Please design the upper half of a drone's body. Heights count from the plane of the six arms, radii from the body's axis.

- The lower half meets it at height 0. Its outline is 524 mm across, with six half-round stubs of 82 mm outside diameter, 60° apart, that end at radius 358 and blend in at 14 mm.
- An arm socket with an 80.6 mm sleeve sits 20 mm deep in each stub.
- The lid is a dome of 419 mm outside radius, 1 mm thick and 412 mm across, with its top at 147. It must lie flush, on three M4 nuts with heads 1.5 mm high, at radius 187 and at 90°, 210° and 330°.
- A battery tray 328 mm across passes through the hatch before the seal is put on. The hatch's edge lies flat at height 92 and carries a push-on seal that grips 4.5 mm.

Each arm brings 23 N·m of bending to its stub. Inside, a 12 mm strap is bonded behind the seam, and a rib bonded into each stub takes the bending on past the blend. Showers, -10 to +40 °C. 200 a year.

The shell has to carry arm bending and keep out rain at little mass, so I draw it from 0.5 mm aluminium 5052-H32 and paint it. With both halves bonded, 23 N·m gives 23,000 / (π x 40.75² x 0.5) = 9 MPa at a stub, so strength is no concern there. The sum holds only for the closed round of the stub; past the blend the skin needs the ribs.

The edge lies in the plane of the arms. Each stub is then a half-round that comes off the punch.

For a flush lid the crown steps down by 2.5 mm: 1 mm of lid plus 1.5 mm of nut head. The step rolls over at 3.5 mm radii instead of folding sharply. Further in, a lip drops to a flat ledge at height 92. Its wall flares by 15° so that the tool lifts out. The hatch is punched at 336 mm, which passes the tray with 4 mm all round and leaves almost 5 mm of flat for the seal.

The three 7 mm nut holes are drilled square to the dome, in a jig.

The model, in CadQuery:

```python
"""Upper shell."""

import math
import cadquery as cq

ARM_ANGLES = range(0, 360, 60)
WALL = 0.5
BOND = 0.1  # glue line
SEAM = 1.5 * BOND  # between two skins, whose trimmed edges are dressed on a flat plate
BELLY_R, SIDE_R, CROWN_ANGLE = 157, 105, 30
STUB_D, STUB_END, STUB_BLEND = 82, 358, 14
RECESS, JOGGLE_R = 2.5, 3.5
HATCH_D, HATCH_DRAFT, LIP_AT, LIP_ROLLS, LIP_Z = 336, 15, 180.5, (3, 3), 92  # the hatch's lip steps down to a flat ledge for the seal
LID_SCREW_R, LID_SCREW_ANGLES = 187, (210, 330, 90)
RIVET_NUT_HOLE = 7


def sin(angle):
    return math.sin(math.radians(angle))


def cos(angle):
    return math.cos(math.radians(angle))


def polar(radius, angle, centre=(0, 0)):
    return (centre[0] + radius * cos(angle), centre[1] + radius * sin(angle))


def on_crown(radius, angle):
    """A point at that radius from the crown's centre, so many degrees off the vertical."""
    return cq.Vector(radius * sin(angle), CROWN_Z + radius * cos(angle))


CROWN_R = BELLY_R / sin(CROWN_ANGLE) + SIDE_R
CROWN_Z = (SIDE_R - CROWN_R) * cos(CROWN_ANGLE)
LID_SCREW_TILT = math.degrees(math.asin(LID_SCREW_R / CROWN_R))
LID_SCREWS = [
    cq.Location((0, 0, 0), (0, 0, 1), a)
    * cq.Location((0, 0, CROWN_Z), (0, 1, 0), LID_SCREW_TILT)
    * cq.Location((0, 0, CROWN_R))
    for a in LID_SCREW_ANGLES
]
CONE_UP, CONE_IN = cq.Vector(polar(1, 90 - HATCH_DRAFT)), cq.Vector(polar(1, 180 - HATCH_DRAFT))  # along the hatch's lip, and off it toward the axis
LIP_ANGLE = math.degrees(math.asin(LIP_AT / (CROWN_R - RECESS - LIP_ROLLS[0])))
LIP_TOP = on_crown(CROWN_R - RECESS - LIP_ROLLS[0], LIP_ANGLE) + CONE_IN * LIP_ROLLS[0]


def on_cone(offset, z):
    """The point at height z on the cone that lies so far inward of the hatch's lip."""
    start = LIP_TOP + CONE_IN * offset
    return start + CONE_UP * ((z - start.y) / CONE_UP.y)


def hull(inset, stub_end):
    """The body with its stubs, the recess for the lid and the hatch's lip, so far under its outer face."""
    side, roll_r, hollow_r, flange_r = SIDE_R - inset, CROWN_R - JOGGLE_R, CROWN_R - RECESS + JOGGLE_R, CROWN_R - RECESS - inset
    run = math.degrees(math.acos((roll_r**2 + hollow_r**2 - (2 * JOGGLE_R) ** 2) / (2 * roll_r * hollow_r)))
    roll, hollow = on_crown(roll_r, CROWN_ANGLE), on_crown(hollow_r, CROWN_ANGLE - run)
    knee = on_crown(CROWN_R - inset, CROWN_ANGLE)
    step = roll + (hollow - roll).normalized() * (JOGGLE_R - inset)
    foot = on_crown(flange_r, CROWN_ANGLE - run)
    heel = on_cone(LIP_ROLLS[1], LIP_Z + LIP_ROLLS[1])
    lip = [on_crown(flange_r, LIP_ANGLE), LIP_TOP - CONE_IN * inset, heel - CONE_IN * (LIP_ROLLS[1] + inset), (heel.x, LIP_Z - inset)]
    body = (
        cq.Workplane(cq.Plane(origin=(0, 0, 0), xDir=(cos(30), sin(30), 0), normal=(sin(30), -cos(30), 0)))
        .moveTo(0, LIP_Z - inset)
        .lineTo(0, -side)
        .lineTo(BELLY_R, -side)
        .threePointArc((BELLY_R + side, 0), knee)
        .radiusArc(step, inset - JOGGLE_R)
        .radiusArc(foot, JOGGLE_R + inset)
        .radiusArc(lip[0], -flange_r)
        .radiusArc(lip[1], inset - LIP_ROLLS[0])
        .lineTo(lip[2].x, lip[2].y)
        .radiusArc(lip[3], LIP_ROLLS[1] + inset)
        .close()
        .revolve(360, (0, 0), (0, 1))
    )
    stub = (
        cq.Workplane("XY")
        .circle(STUB_D / 2 - inset)
        .extrude(stub_end - BELLY_R)
        .rotate((0, 0, 0), (0, 1, 0), 90)
    )
    stubs = (
        cq.Workplane("XY")
        .polarArray(BELLY_R, 0, 360, len(ARM_ANGLES))
        .eachpoint(lambda loc: stub.val().moved(loc))
    )
    return body.union(stubs).edges("%BSPLINE").fillet(STUB_BLEND + inset)


# the seam is filled and painted over
above_seam = (
    cq.Workplane("XY", origin=(0, 0, SEAM / 2))
    .rect(3 * STUB_END, 3 * STUB_END)
    .extrude(2 * SIDE_R)
)
shell = (
    hull(0, STUB_END)
    .cut(hull(WALL, STUB_END + 12))
    .intersect(above_seam)
    .cut(cq.Workplane("XY").circle(HATCH_D / 2).extrude(2 * SIDE_R))
)
for screw in LID_SCREWS:
    shell = shell.cut(cq.Workplane(cq.Plane(screw)).cylinder(4 * RECESS, RIVET_NUT_HOLE / 2))

result = shell
```
